- Job: ties together the tops of two motor mounts in a 0.5 kg sumo robot, and carries its batteries and upper deck.
- Datum: midway between the mounts, at the height of their tops; x across, y to the rear, z up.
- Mounts: tops at z = 0, x = ±24 to ±36, y = ±13, with M2.5 threads at (±32, ±10.2).
- Gearmotors: their tops lie 1 mm below z = 0.
- Deck pillars: M2.5 female, 5 mm hexagon, standing at (±32, -4.5).
- Crossbar tongue: 18 mm wide, y = 8.5 to 14, rising to z = 3; it shares the batteries' weight.
- Batteries: 46.4 x 26.5 mm footprint, about 1 N in all.
- Tray wall: at y = -13. Tyres: from x = ±37.
- Side pushes of 6 N on a wheel reach the mounts; falls of 25 mm.
- One a year, 500 g class: grams count.

The batteries need a flat seat level with the tongue, so this is a 3 mm plate, 72 x 26 mm, laser-cut from 6061-T6, drilled and anodised. A flat blank needs no tooling for one piece.

The pillars' screws come from below, where the gearmotors leave only 1 mm. Their heads are therefore countersunk flush: the cone is 1.35 mm deep and leaves 1.65 mm of metal above it. Four 2.9 mm holes take the screws into the mounts.

A notch 19 mm wide in the rear edge passes the tongue with 0.5 mm on each side. Two windows of 18 x 13 mm save 3.7 g. A 5 mm web stays between them and 4.5 mm in front, so the plate still ties the mounts against side pushes.

The part in CadQuery (millimetres):

```python
"""Motor cap. It seats on both mounts, 1 mm over the gearboxes, and carries the batteries and the pillars."""

import cadquery as cq

SIDES = (-1, 1)
M2_5 = 2.5
CLEAR = {M2_5: 2.9}
SINK = {M2_5: 5.6}  # ISO 7046 and ISO 10642 heads
WIDTH = 98
TYRE_W = 12
TYRE_X = WIDTH / 2 - TYRE_W
WAIST_HALF = TYRE_X - 1  # the frame between the wheels
MOUNT_L = 26
CAP_T = 3
CAP_WINDOW_X, CAP_WINDOW_Y, CAP_WINDOW = 11.5, -2, (18, 13)  # save weight
MOUNT_SCREW_X, MOUNT_SCREW_Y = 32, 10.2
MOUNT_SCREWS = [(sx * MOUNT_SCREW_X, sy * MOUNT_SCREW_Y) for sx in SIDES for sy in SIDES]
TONGUE_W = 18
TONGUE_Y = 8.5
PILLAR_X = 32
PILLAR_Y = -4.5


def cap_blank():
    notch = cq.Workplane(origin=(0, TONGUE_Y - 0.5, 0)).box(TONGUE_W + 1, MOUNT_L, CAP_T, centered=(True, False, False))
    windows = (
        cq.Workplane()
        .pushPoints([(s * CAP_WINDOW_X, CAP_WINDOW_Y) for s in SIDES])
        .rect(*CAP_WINDOW)
        .extrude(CAP_T)
        .edges("|Z")
        .fillet(3)
    )
    return (
        cq.Workplane()
        .rect(2 * WAIST_HALF, MOUNT_L)
        .extrude(CAP_T)
        .cut(notch)
        .edges("|Z")
        .fillet(1)
        .cut(windows)
    )


PILLARS = [(s * PILLAR_X, PILLAR_Y) for s in SIDES]
BELOW = cq.Plane(origin=(0, 0, 0), xDir=(1, 0, 0), normal=(0, 0, -1))  # y runs backwards here

cap = (
    cap_blank()
    .copyWorkplane(cq.Workplane(origin=(0, 0, CAP_T)))
    .pushPoints(MOUNT_SCREWS)
    .hole(CLEAR[M2_5])
    .copyWorkplane(cq.Workplane(BELOW))
    .pushPoints([(x, -y) for x, y in PILLARS])
    .cskHole(CLEAR[M2_5], SINK[M2_5], 90)
)

result = cap
```
